The nose of a robotic mower (9.2 kg, 0.42 m/s) needs a bumper that gives way by 6 mm and reports the touch. Sizes are ahead of the drive axle, from the centreline, and above ground.

- **Carrier plate:** front face 137 ahead, 3 thick, open behind. Two guide bores of 10.2 at ±62, 80 up, start 153 ahead. Ribs back the plate at ±118 and ±128.
- **Springs:** one at each guide, 13.5 outside, 11.3 inside, 21 long as fitted. Each pushes 6.7 N at rest and 14.8 N after 6 mm.
- **Magnet:** 8 x 4, on the centreline, 80 up. It must reach the plate at full travel.
- **Neighbours:** the shell's edge is 100 up. The tyres begin 101 ahead, between 142 and 185 from the centreline.

Cover the full width of the tyres, and reach no further than 215 ahead. Sun, rain, long grass. 30,000 a year.

A blow carries ½ x 9.2 x 0.42² = 0.8 J. The springs take 2 x 10.8 N x 6 mm = 0.13 J, so solid stops must take the rest.

The bumper is one ASA moulding, 2.8 mm thick, for sunlight and knocks. Two posts, 9 mm at the tip, slide in the guides. They keep at least 0.7 mm of play, which lets the bumper rock when a corner is hit. Their ends take M4 inserts for screws that hold it behind the plate. Cross ribs on the posts seat the springs 174 mm ahead of the axle.

The magnet's boss ends 6 mm from the plate and stops a straight blow. Four ribs, in line with the plate's own, stop a corner blow 0.25 mm later.

Posts, boss and ribs all point backward, so the mould opens straight ahead. In the middle the lower edge slopes back to press grass down, and a 4 mm hole drains it. The long groove in the face is styling.

The part in build123d (millimetres):

```python
"""Front bumper. x runs backward from the drive axle, so all that lies ahead of it is negative; z runs up from the ground."""

import math
from functools import cache
from build123d import *

WALL = 2.8  # the bumper's wall
SEAT = 3  # plastic under a screw's head
BIG_MAGNET = (8, 4)
BUMPER_PLAN = [(-201, 0, 420), (-187, 79, 30), (-166, 127, 250), (-127, 190, 12), (-90, 193, 0), (-90, 0, 0)]
BUMPER_FACE = [(0, 59, 0), (88, 59, 30), (122, 50, 30), (215, 50, 0), (215, 98, 0), (0, 98, 0)]
BUMPER_END, BUMPER_TRAVEL, BUMPER_POST = -110, 6, (62, 80)  # the posts' y and z
CARRIER_X = -137
BUMPER_SPRING_X = -174
BUMPER_STOPS_Y = (118, 128)
ALONG_X, LEFTWARD = Plane.YZ, Plane.XZ  # (u, v, w) = (y, z, x) and (x, z, -y)
CUT = Mode.SUBTRACT
BOTH = (-1, 1)


def tan(degrees):
    return math.tan(math.radians(degrees))


def whole(half, axis=1):
    """An outline from its half; that coordinate changes its sign. Sharp corners on the middle line fall away."""
    other = [tuple(-v if k == axis else v for k, v in enumerate(c)) for c in half[::-1] if c[axis]]
    return [c for c in half if c[axis] or c[2]] + other


def oblong(u0, u1, v0, v1, radius=0.0):
    return [(u0, v0, radius), (u1, v0, radius), (u1, v1, radius), (u0, v1, radius)]


def centred(u, v, length, width, radius=0.0):
    return oblong(u - length / 2, u + length / 2, v - width / 2, v + width / 2, radius)


def outline(corners, inset=0.0, w=0.0):
    """A closed wire of lines and arcs at height w, set in by inset."""
    spots = [Vector(c[0], c[1], w) for c in corners]
    hand = math.copysign(1, sum(a.cross(b).Z for a, b in zip(spots, spots[1:] + spots[:1])))
    ends = []
    for k, spot in enumerate(spots):
        come, go = (spot - spots[k - 1]).normalized(), (spots[(k + 1) % len(spots)] - spot).normalized()
        turn = math.atan2(come.cross(go).Z, come.dot(go))
        left = Vector(-come.Y - go.Y, come.X + go.X).normalized()
        tip = spot + left * (hand * inset / math.cos(turn / 2))
        radius = max(corners[k][2] - hand * math.copysign(1, turn) * inset, 0.3) if corners[k][2] else 0
        reach = radius * abs(math.tan(turn / 2))
        ends.append((tip - come * reach, tip + left * math.copysign(radius / math.cos(turn / 2) - radius, turn), tip + go * reach, radius))
    edges = []
    for k, (start, middle, end, radius) in enumerate(ends):
        if radius:
            edges.append(Edge.make_three_point_arc(start, middle, end))
        edges.append(Edge.make_line(end, ends[(k + 1) % len(ends)][0]))
    return Wire(edges)


def stack(corners, levels, at=Plane.XY):
    """A solid through one outline at levels (w, inset)."""
    return Solid.make_loft([at * outline(corners, inset, w) for w, inset in levels], ruled=True)


def pad(corners, root, tip, draft=1.0, inset=0.0, at=Plane.XY):
    """An outline drawn from its root to its tip, narrowing by the draft."""
    if not draft:
        return Solid.extrude(at * Face(outline(corners, inset, root)), at.z_dir * (tip - root))
    return stack(corners, [(root, inset), (tip, inset + abs(tip - root) * tan(draft))], at)


def turned(profile, spot=(0, 0), at=Plane.XY):
    """A profile of (radius, w) or (radius, w, corner radius), revolved about w through the spot."""
    section = Plane.XZ * Face(outline([(*p, 0)[:3] for p in profile]))
    return at * Pos(*spot) * Solid.revolve(section, 360, Axis.Z)


def peg(d, root, tip, spot=(0, 0), draft=0.7, at=Plane.XY):
    """A boss, or the pin that forms a hole: d across at its tip, wider toward its root."""
    return turned([(0, root), (d / 2 + abs(tip - root) * tan(draft), root), (d / 2, tip), (0, tip)], spot, at)


def rod(d, w0, w1, spot=(0, 0), at=Plane.XY):
    return peg(d, w0, w1, spot, 0, at)


@cache
def curve(rows):
    return Edge.make_spline([(x, v) for x, v in rows], parameters=[x for x, _ in rows]).geom_adaptor()


def level(rows, x, below=0.0):
    """The rows' size at x, or that of the parallel curve so far below."""
    slope = curve(rows).DN(x, 1).Y()
    return curve(rows).Value(x).Y() - below * math.hypot(1, slope)


def stations(first, last, count):
    return [first + (last - first) * k / (count - 1) for k in range(count)]


def one(shape):
    return shape.solids()[0] if len(shape.solids()) == 1 else Compound(shape.solids())


def flipped(shape):
    return shape.mirror(Plane.XZ)


BUMPER_GROOVE = ((0, -195.5), (40, -193.3), (79, -186.3), (105, -175.6), (130, -163), (155, -148.3), (180, -132.5))  # y, x of the face


def bumper_groove(w):
    """The long recess in the front bumper's face, which is taller at the ends."""
    rows, sections = tuple((-y, x) for y, x in BUMPER_GROOVE[:0:-1]) + BUMPER_GROOVE, []
    for y in stations(-177, 177, 27):
        x, t = level(rows, y), min(max((abs(y) - 85) / 50, 0), 1)
        deep, low = math.hypot(1, curve(rows).DN(y, 1).Y()), 69 - 11.5 * t * t * (3 - 2 * t)
        corners = [(x - 3 * deep, low - 4 - w * 1.3, 0), (x + (2.5 + w) * deep, low + 3 - w * 0.4, 0), (x + (2.5 + w) * deep, 89 + w * 0.4, 0), (x - 3 * deep, 94.5 + w * 1.3, 0)]
        sections.append(LEFTWARD * outline(corners, w=-y * (1 + w / 178)))
    return one(Solid.make_loft(sections) & pad(oblong(-176, 176, 54.5, 94, 11), -100, -210, -0.7, 0.3 - w, ALONG_X))


def bumper_chin(w):
    """In the middle the lower edge slopes back, to press the grass down; the slope runs out where the bumper gets taller."""
    sections = []
    for y, x, z, high in ((-122, -166.5, 50, -2), (-88, -183, 58, 8), (-45, -192.7, 59, 7.5), (0, -195.5, 59, 7.5), (45, -192.7, 59, 7.5), (88, -183, 58, 8), (122, -166.5, 50, -2)):
        top = z + high + w * 1.3
        sections.append(LEFTWARD * outline([(x - 6, top + 5, 0), (x + 1.2 * (top - z + 4), z - 4, 0), (x - 6, z - 4, 0)], w=-y))
    return Solid.make_loft(sections, ruled=True)


def bumper_steps():
    """The shallow step at the lower corner of each end."""
    rows = ((BUMPER_END - 9, (190.1, 199, 50.6, 57.5)), (BUMPER_END + 1, (189.9, 200, 49.2, 58.3)))
    step = Solid.make_loft([ALONG_X * outline(oblong(*sizes), w=x) for x, sizes in rows], ruled=True)
    return [step, flipped(step)]


@cache
def bumper_skin(w):
    body = one(pad(whole(BUMPER_PLAN), 30, 120, 0, w) & pad(whole(BUMPER_FACE, 0), -200 - 10, BUMPER_END + w, -0.7, w, ALONG_X))
    face = [e for e in body.edges() if abs(e.tangent_at(0.5).Z) < 0.5 and e.center().X < BUMPER_END - 0.01]
    rim = [e for e in face if Face(outline(whole(BUMPER_PLAN), w, e.position_at(0.5).Z)).outer_wire().distance_to(e.position_at(0.5)) < 0.01]
    return one(body.fillet(4 - w, rim) - bumper_groove(w) - bumper_chin(w))


def bumper_back():
    """The bumper's upper and lower flange end just under the shell's nose, and 16 ahead of the tyres."""
    return pad(whole([(-180, 0, 300), (-164, 84, 100), (-119, 166, 10), (-117, 186.3, 1.5), (-80, 188.6, 0), (-80, 0, 0)]), 30, 120, 0)


def bumper_posts():
    return [(s * BUMPER_POST[0], BUMPER_POST[1]) for s in BOTH]


@cache
def make_front_bumper():
    posts = [peg(9, -195, CARRIER_X + SEAT, spot, 0.55, ALONG_X) for spot in bumper_posts()]
    posts += [peg(BIG_MAGNET[0] + 3, -195, CARRIER_X - BUMPER_TRAVEL, (0, BUMPER_POST[1]), 0.55, ALONG_X)]
    stops = [pad(centred(s * y, 74.2, 2.2, 46.4), -172, CARRIER_X - BUMPER_TRAVEL - 0.25, 0.6, at=ALONG_X) for y in BUMPER_STOPS_Y for s in BOTH]
    posts += [pad(centred(y, z, 19, 1.8), -195, BUMPER_SPRING_X, 0.6, at=ALONG_X) for y, z in bumper_posts()]
    with BuildPart() as bumper:
        add(bumper_skin(0))
        add(bumper_skin(WALL), mode=CUT)
        add([bumper_back(), *bumper_steps(), rod(4, -200, -184, (0, 64), ALONG_X)], mode=CUT)  # the hole drains the chin
        add([one(post & pad(whole(BUMPER_PLAN), 30, 120, 0, 4)) for post in posts])
        add([one(stop & (bumper_skin(WALL / 2) + bumper_back())) for stop in stops])
        add([hole for spot in bumper_posts() for hole in (rod(5, CARRIER_X + SEAT + 1, CARRIER_X + SEAT - 6, spot, ALONG_X), peg(3.8, CARRIER_X, -184.5, spot, 0.6, ALONG_X))], mode=CUT)
        add([rod(BIG_MAGNET[0] + 0.1, CARRIER_X, CARRIER_X - BUMPER_TRAVEL - BIG_MAGNET[1], (0, BUMPER_POST[1]), ALONG_X), peg(6.2, CARRIER_X, -189, (0, BUMPER_POST[1]), 0.6, ALONG_X)], mode=CUT)
    return bumper.part


result = make_front_bumper()
```
